Between a robot's forearm and its wrist housing goes a plate that carries two motors and closes the gear room. Zero is the hose passage's axis, 50 mm bore; x right, z up. Both neighbours are 180 × 114 mm with 13 mm corner radii, from x = -52 to 128.

Gear side: two shafts end in 26 × 8 mm bearings at (89, 17.5) and (93, -19), each with a 1.4 mm spring washer behind it.

Motor side: one motor at (59.7, 20.6), 50 mm pilot, M4 on a 70 mm circle; one at (59.4, -30.6), 30 mm pilot, M3 on a 46 mm circle. Pilots are 3 mm high. The motors' pinions, up to 16 mm across, reach through the plate to the gears.

The housing has M6 threads at x = -43 and 119, z = ±48, M4 threads at (10, ±42), and 6 mm dowels at (-26, -50) and (120, 34) that reach through into the forearm.

Static load is 40 Nm; allow 100 Nm. 3,000 a year.

Gear centres depend on this plate, so every seat is milled in 6061-T6 block, in two set-ups, one for each side.

The thickness follows from an overlap. Seen from the front, the first motor's pilot lies partly over a bearing seat. The seat with its spring washer is 9.4 mm deep and the pilot 3.5 mm. At 16 mm, 3.1 mm of metal stays between them as a floor for the spring washer. Grease reaches the pilot anyway, through the pinion's hole; the O-ring round the pilot keeps it from leaking out under the motor's flange.

The outline follows the two neighbours. One dowel fits a reamed hole and the other a slot, so their spacing cannot bind. Four M6 screws pass through; at 100 Nm each of a pair takes 100 / 0.096 / 2 = 520 N.

Two sunk M4 screws hold the plate to the housing alone, so the gear train can be closed on the bench. A recess round each pilot takes an O-ring, and 18 mm holes let the motor pinions through.

The model, in CadQuery:

```python
"""Wrist motor plate, drawn lying flat: zero and x are the brief's, y is the brief's z (up), and z runs from the gear side at 0 to the motor side at 16."""

import math
import cadquery as cq

METRIC = {3: (0.5, 2.5, 3.4), 4: (0.7, 3.3, 4.5), 6: (1, 5, 6.6)}  # pitch, drill, clear
LEAD_IN = 0.5
SLOT_PLAY = 1  # each way, of the dowel that stands in a slot
WRIST_LEFT = -52
WRIST_RIGHT = 128
ROOT_HEIGHT = 114
J5_PINION_AT = 89
J6_PINION_AT = 93
TOOL_BORE = 50
SMALL, MINI = (50, 3, 70, 4, 1), (30, 3, 46, 3, 1)  # pilot, spigot, circle, bolt, cord
B6000 = (10, 26, 8)
WAVE_WASHER = (21.4, 25.6, 1.4)
GROOVE_DEPTH, GROOVE_WIDTH = 0.75, 1.4  # of a face seal, in cords
J5_OFFSET, J6_OFFSET = -17.5, -19
J5_TRAIN = (0.5, 15, 103, -6)  # module, pinion teeth, wheel teeth, motor angle
J6_TRAIN = (0.5, 28, 114, 199)
MOTOR_PLATE = 16


def polar(radius, angle):
    return radius * math.cos(math.radians(angle)), radius * math.sin(math.radians(angle))


def motor_spot(train):
    module, pinion, wheel, motor_angle = train
    return polar(module * (wheel + pinion) / 2, motor_angle)


# the two face gears face each other, so the J5 shaft's frame is turned half round
J5_SHAFT, J6_SHAFT = (J5_PINION_AT, -J5_OFFSET), (J6_PINION_AT, J6_OFFSET)
J5_SPOT, J6_SPOT = motor_spot(J5_TRAIN), motor_spot(J6_TRAIN)
J5_MOTOR = (J5_SHAFT[0] - J5_SPOT[0], J5_SHAFT[1] - J5_SPOT[1])
J6_MOTOR = (J6_SHAFT[0] + J6_SPOT[0], J6_SHAFT[1] + J6_SPOT[1])

WRIST_TAPS = [(x, side * (ROOT_HEIGHT / 2 - 9)) for x in (WRIST_LEFT + 9, WRIST_RIGHT - 9) for side in (1, -1)]
WRIST_DOWELS = [(-26, -50), (120, 34)]  # they pass through the motor plate into the forearm
DOWEL = 6
WRIST_PLATE_TAPS = [(10, 42), (10, -42)]


def on_top(body):
    return body.faces(">Z").workplane(origin=(0, 0, MOTOR_PLATE))


def motor_seat(body, servo, spot):
    """The recess for a motor's O-ring, the bore for its pilot, its threads and the hole for its shaft."""
    pilot, spigot, circle, bolt, cord = servo
    recess = GROOVE_DEPTH * cord
    body = on_top(body).pushPoints([spot]).cboreHole(pilot, pilot + 2 * GROOVE_WIDTH * cord, recess, spigot + 0.5)
    body = (
        body.edges("%CIRCLE")
        .filter(lambda e: abs(e.Center().z - (MOTOR_PLATE - recess)) < 0.001 and abs(e.radius() - pilot / 2) < 0.001)
        .chamfer(LEAD_IN)
    )
    pitch, drill, _ = METRIC[bolt]
    depth = {3: 8, 4: 9.5}[bolt]
    body = (
        on_top(body)
        .center(*spot)
        .polarArray(circle / 2, 45, 360, 4)
        .cboreHole(drill, bolt, depth, depth + 2 * pitch)
    )
    return on_top(body).pushPoints([spot]).hole(18)


plate = (
    cq.Workplane("XY")
    .center((WRIST_RIGHT + WRIST_LEFT) / 2, 0)
    .rect(WRIST_RIGHT - WRIST_LEFT, ROOT_HEIGHT)
    .extrude(MOTOR_PLATE)
    .edges("|Z")
    .fillet(13)
)

# Seats for the tail bearings and their wave washers on the gears' side
bearings = cq.Workplane("XY").pushPoints([J5_SHAFT, J6_SHAFT]).circle(B6000[1] / 2).extrude(B6000[2] + WAVE_WASHER[2])
plate = plate.cut(bearings)
plate = plate.faces("<Z").edges("%CIRCLE").filter(lambda e: e.IsClosed()).chamfer(LEAD_IN)

plate = on_top(plate).hole(TOOL_BORE)
plate = plate.faces(">Z").edges("%CIRCLE").filter(lambda e: e.IsClosed()).chamfer(LEAD_IN)

# Pilots and threads on the motors' side
plate = motor_seat(plate, SMALL, J5_MOTOR)
plate = motor_seat(plate, MINI, J6_MOTOR)

plate = on_top(plate).pushPoints(WRIST_TAPS).hole(METRIC[6][2])
plate = on_top(plate).pushPoints(WRIST_PLATE_TAPS).cboreHole(METRIC[4][2], 8, 5)

# The seats for two dowels: a slot that points at the second, and a reamed hole
first, second = WRIST_DOWELS
slot_angle = math.degrees(math.atan2(second[1] - first[1], second[0] - first[0]))
slot = cq.Workplane("XY").center(*first).slot2D(DOWEL + 2 * SLOT_PLAY, DOWEL, slot_angle).extrude(MOTOR_PLATE + 0.5)
plate = plate.cut(slot)
plate = on_top(plate).pushPoints([second]).hole(DOWEL)

result = plate
```
